Under the deck of an underwater vehicle hangs a round electronics pod, 26 kg in air. Two plastic saddles hold it from above; your part holds it up from below, one at each saddle.

Datum: the pod's axis, y up. At each saddle the pod has a turned groove 203 mm in diameter and 31 mm wide. The saddle ends in two flat faces that look down, 10.5 mm above the axis. They reach from the pod out to 127.5 mm either side of the axis. M6 screws enter them from below at x = ±113.5 mm.

Crane jerks count 1.5 times the weight, so each of the two parts carries 190 N. The pod must sit without rattle, and the part has to come off for an overhaul. It lives in sea water, and hands reach past it. Twenty a year.

A band under the pod loads it evenly, and sheet is enough. I use 3 mm 316, cut by laser, flanged and rolled to a 101.5 mm inner radius. At 25 mm wide it lies inside the groove, whose shoulders stop it from wandering.

Past the half circle the band runs straight up, then turns outward into two flanges with 6.6 mm holes. The flanges end 1.5 mm short of the saddle's faces. That gap lets the screws draw the band tight; flanges that touched first would leave the pod loose.

Each leg carries 95 N. With the screw 10.5 mm outside the leg, that bends the 3 mm sheet to about 27 MPa. Tightening asks more: beyond roughly 730 N a screw the leg starts to yield, so at 2 N m the flanges take a set.

The inside bend radius equals the sheet's thickness. Tumbling takes the sharp edges off for the hands that pass.

The part in CadQuery (millimetres):

```python
"""Pod strap."""

import cadquery as cq

POD_WAIST_D = 203
STRAP_WIDTH = 25
STRAP_T = 3
STRAP_LEG = 3
STRAP_HOLE = 12
STRAP_TIP = 22
CLEARANCE = {1.6: 1.8, 3: 3.4, 4: 4.5, 5: 5.5, 6: 6.6, 8: 9, 10: 11}

STRAP_X = POD_WAIST_D / 2 + STRAP_HOLE
STRAP_Y = STRAP_LEG + 2 * STRAP_T  # its flanges stand 1.5 off the saddle, so that the screws draw it tight


def make_pod_strap():
    r, t = POD_WAIST_D / 2, STRAP_T
    band = (
        cq.Workplane("XY")
        .moveTo(r + STRAP_TIP, STRAP_Y)
        .lineTo(r + 2 * t, STRAP_Y)
        .tangentArcPoint((-2 * t, -2 * t))
        .lineTo(r, 0)
        .threePointArc((0, -r), (-r, 0))
        .lineTo(-r, STRAP_Y - 2 * t)
        .tangentArcPoint((-2 * t, 2 * t))
        .lineTo(-r - STRAP_TIP, STRAP_Y)
        .lineTo(-r - STRAP_TIP, STRAP_Y - t)
        .lineTo(-r - 2 * t, STRAP_Y - t)
        .tangentArcPoint((t, -t))
        .lineTo(-r - t, 0)
        .threePointArc((0, -r - t), (r + t, 0))
        .lineTo(r + t, STRAP_Y - 2 * t)
        .tangentArcPoint((t, t))
        .lineTo(r + STRAP_TIP, STRAP_Y - t)
        .close()
        .extrude(STRAP_WIDTH / 2, both=True)
    )
    holes = (
        cq.Workplane("XZ", origin=(0, STRAP_Y, 0))
        .pushPoints([(-STRAP_X, 0), (STRAP_X, 0)])
        .circle(CLEARANCE[6] / 2)
        .extrude(STRAP_T + 0.5)
    )
    return band.cut(holes)


result = make_pod_strap()
```
